In our school compass this piece makes both legs open by the same angle. It lies between the legs' eyes and slides along the handle.

Origin on the pivot axis, y up the handle. A 3.9 mm sleeve stands at the origin. Each eye has a pin, 1.6 mm across and 0.5 high, at radius 4.4, one on each side. As the legs open, the pins swing from 30° above the x axis to 30° below.

The handle has a guide from y = 8.7 to a closed end at y = 18, 3.7 wide there and 0.5° a side wider towards the pivot. With the legs shut, a gap 3.2 wide is free between them down to y = −10.5.

When one leg drives the other, the pins push with about 90 and 40 N. The eyes also rub on this piece under 150 N, greased. The hinge can spare 1 mm of thickness. We need 500,000 a year.

The pins rise and fall by 2 × 4.4 × sin 30° = 4.4 mm, and the plate must follow them without turning. It has a cross notch for each pin, a slot round the sleeve and a tongue in the handle's guide.

The notches are 1.7 mm wide, 0.1 more than the pins. The slot is 4 mm wide with 4.8 mm between its centres, so its ends stay 0.2 mm or more clear of the sleeve's path. The tongue ends at y = 15.5 at mid-stroke. It stops 0.3 mm short of the guide's end when shut, and over 4 mm of it stay guided when wide open.

The slot and notches leave webs of only 0.96 mm, which carry the pins' push. So the plate is hardened spring steel, 0.8 mm thick, with 2 mm radii at the tongue's shoulders. Its life still has to be tested.

It is stamped, tumbled and blackened; the webs are 1.2 times the thickness, for the punch's sake. A rounded tail lies between the shut legs.

The part in CadQuery (millimetres):

```python
"""Centring plate. A pin of each leg lies in a notch: one leg slides the plate along the grip, and the plate swings the other leg as far."""

from math import cos, radians, sin
import cadquery as cq

WIDEST = 60
PLAY, FIT = 0.2, 0.1  # clearance where pieces pass, and where they guide each other
PLATE_T = 0.8
PIVOT_HOLE = 4
PIN_D = 1.6
PIN_ARM = 4.4
WING_X, WING_Y, PLATE_R = 4.8, 1.8, 0.4
TONGUE_W, TONGUE_TIP, TONGUE_L = 3.8, 3.6, 15.5  # over 4 mm of it stay in the guide when wide open
SHOULDER_Y, SHOULDER_R, NOTCH_R = (5.5, -7.4), 2, 0.7
TAIL_W, TAIL_L = 2.7, 12.2  # lies in the legs' notches when they are shut
STROKE = 2 * PIN_ARM * sin(radians(WIDEST / 2))
SLOT_L = STROKE + 2 * PLAY  # between centres: its ends stay clear of the sleeve
PIN_AT = cq.Vector(-PIN_ARM * cos(radians(WIDEST / 2)), PIN_ARM * sin(radians(WIDEST / 2)))


def rounded(corners):
    """A face through (x, y, radius) corners."""
    points = [(x, y) for x, y, r in corners]
    face = cq.Sketch().polygon(points + points[:1])
    for x, y, r in corners:
        if r:
            face = face.vertices(cq.selectors.NearestToPointSelector((x, y, 0))).fillet(r).reset()
    return face


def plate_outline():
    notch_x, notch_y = -PIN_AT.x - (PIN_D + FIT) / 2, (PIN_D + FIT) / 2
    right = [(TAIL_W / 2, -TAIL_L, 3 * PLATE_R), (TAIL_W / 2, SHOULDER_Y[1], PLATE_R), (WING_X, -WING_Y, PLATE_R),
             (WING_X, -notch_y, PLATE_R), (notch_x, -notch_y, NOTCH_R), (notch_x, notch_y, NOTCH_R), (WING_X, notch_y, PLATE_R),
             (WING_X, WING_Y, PLATE_R), (TONGUE_W / 2, SHOULDER_Y[0], SHOULDER_R), (TONGUE_TIP / 2, TONGUE_L, 2 * PLATE_R)]
    return right + [(-x, y, r) for x, y, r in reversed(right)]


slot = cq.Workplane("XY").slot2D(SLOT_L + PIVOT_HOLE, PIVOT_HOLE, 90).extrude(PLATE_T, both=True)
plate = (
    cq.Workplane("XY")
    .placeSketch(rounded(plate_outline()))
    .extrude(PLATE_T / 2, both=True)
    .cut(slot)
)

result = plate
```
